Each digit of an air-driven therapy glove has a row of bellows along its back, and this bracket holds the row's last neck over the fingertip, so 25,000 are needed a year. The neck snaps into a 9 mm hole in a wall 1 mm thick, centred 14 mm above the bracket's underside and tilted 4° back toward the bellows, which pushes forward with up to 13.1 N and is held back by a tape stitched under the bracket. A cover with a channel 9.6 mm wide lies from 2.8 to 12.2 mm ahead of the neck, stitched through pairs of 1.5 mm holes at 5.6 and 9.4 mm, 3.6 mm apart; nothing sharp may show at the fingertip, and the place is damp with sweat.

The bellows push from one side only, so one post on a forward foot is enough. It is stamped from 1 mm stainless strip and bent once; at 25,000 a year a progressive die pays.

The post is a 12 mm ring on two legs with a cross bar. A window through the bend leaves two strips of 1.8 mm, which see 13.1 N × 13.5 mm / 0.6 mm³ = 295 MPa. Grade 420 hardened after bending would carry that easily, but with only some 13% chromium it pits in salt sweat, which the stitched cover keeps on the foot. So the strip is grade 301, half hard: it yields at about 760 MPa, 2.6 times the stress, takes the bend's 1.5 mm inside radius, resists sweat much better with its 17% chromium, and needs no hardening.

The foot is 9 mm wide and stops 12.2 mm ahead of the eye, level with the end of the cover. Its two free corners are rounded to 2 mm, so no sharp steel corner faces the fingertip. Both pairs of stitch holes lie in the flat part, clear of the bend.

The model, in build123d:

```python
"""Tip carrier."""

import math
from collections import namedtuple
from functools import cache
from build123d import *

EYE_Z = 14  # the bellows' axis
SHEET, SHEET_BEND = 1, 1.5  # stainless steel strip, grade 301, half hard; not hardened after bending
POST_LEAN = 4  # each post leans toward its bellows, so a vented finger rests slightly bent
RING_D, EYE_D = 12, 9  # an eye's punched edge is rounded by tumbling
LEGS, WINDOW, WINDOW_R, FOOT_R = 9, 5.4, 0.6, 2
BAR, BAR_DROP = 1.2, 10  # the cross bar that ties a post's legs, and its place under the eye
WINDOW_BACK = 2.6  # the lower window runs through the bend, this far into the foot
TIP_SPAN = 15
STITCH_D, STITCH_PITCH, STITCH_X = 1.5, 3.6, 5.6  # near each end, plate, foot, tape and glove are stitched through like a button
PLATE_END = 2.8
Post = namedtuple("Post", "ring eye height lean windows")
FINGER_POST = Post(RING_D, EYE_D, EYE_Z, POST_LEAN, True)


def post_root(post):
    """How far ahead of the eye a post meets its foot, how far before that corner the bend begins, and the flat length from there to the eye."""
    lean, rise = math.radians(post.lean), post.height - SHEET / 2
    tangent = (SHEET_BEND + SHEET / 2) * math.tan(math.pi / 4 - lean / 2)
    return rise * math.tan(lean), tangent, rise / math.cos(lean) - tangent


def post_face(post):
    """A post above its bend, about its eye: a ring on two legs."""
    stem = post_root(post)[2]
    with BuildSketch() as face:
        Rectangle(LEGS, stem, align=(Align.CENTER, Align.MAX))
        if post.windows:
            Rectangle(WINDOW, BAR_DROP - BAR / 2, align=(Align.CENTER, Align.MAX), mode=Mode.SUBTRACT)
        Circle(post.ring / 2)
        fillet(face.vertices().filter_by_position(Axis.Y, 0.1 - stem, -1), WINDOW_R)
        Circle(post.eye / 2, mode=Mode.SUBTRACT)
    return face.sketch


def stitch_rows(span):
    """Where a foot and its base plate have a pair of holes."""
    return [-STITCH_X, STITCH_X - span]


def foot_length(span, posts):
    return span if posts == 2 else span - PLATE_END


def carrier(span, posts, post):
    """A foot along -x with a post bent up at its rear end, or at both ends."""
    (corner, _, stem), face, length = post_root(post), post_face(post), foot_length(span, posts)
    ends = [Location(), Pos(-length, 0, 0) * Rot(Z=180)][:posts]
    eyes = [end * Pos(0, 0, post.height) * Rot(Y=post.lean) for end in ends]
    run = [(0, post.height), (-corner, SHEET / 2), *([(corner - length, SHEET / 2), (-length, post.height)] if posts == 2 else [(-length - 1, SHEET / 2)])]
    with BuildPart() as part:
        with BuildSketch(Plane.XZ):
            with BuildLine():
                FilletPolyline(*run, radius=SHEET_BEND + SHEET / 2)
                offset(amount=SHEET / 2, kind=Kind.INTERSECTION)
            make_face()
        extrude(amount=LEGS / 2, both=True)
        for at in eyes:
            split(bisect_by=Plane(at * Pos(0, 0, -stem)), keep=Keep.BOTTOM)
        if posts == 1:
            split(bisect_by=Plane.YZ.offset(-length), keep=Keep.TOP)
            fillet(part.edges().filter_by(Axis.Z).group_by(Axis.X)[0], FOOT_R)
        with Locations(*[(x, 0, SHEET) for x in stitch_rows(span)]), GridLocations(0, STITCH_PITCH, 1, 2):
            Hole(STITCH_D / 2)
        for end, at in zip(ends, eyes):
            upright = Plane(at.position, at.y_axis.direction, at.x_axis.direction)
            with BuildSketch(upright):
                add(face)
            extrude(amount=SHEET / 2, both=True)
            if post.windows:
                with BuildSketch(upright.offset(SHEET)):
                    with Locations((0, -BAR_DROP - BAR / 2)):
                        RectangleRounded(WINDOW, post.height, WINDOW_R, align=(Align.CENTER, Align.MAX))
                extrude(amount=WINDOW_R - SHEET - WINDOW_BACK, mode=Mode.SUBTRACT)
                with BuildSketch(Plane(end * Pos(-corner, 0, 0))):
                    RectangleRounded(WINDOW_BACK, WINDOW, WINDOW_R, align=(Align.MAX, Align.CENTER))
                extrude(amount=SHEET, mode=Mode.SUBTRACT)
    return part.part


@cache
def make_tip_carrier():
    return carrier(TIP_SPAN, 1, FINGER_POST)


result = make_tip_carrier()
```
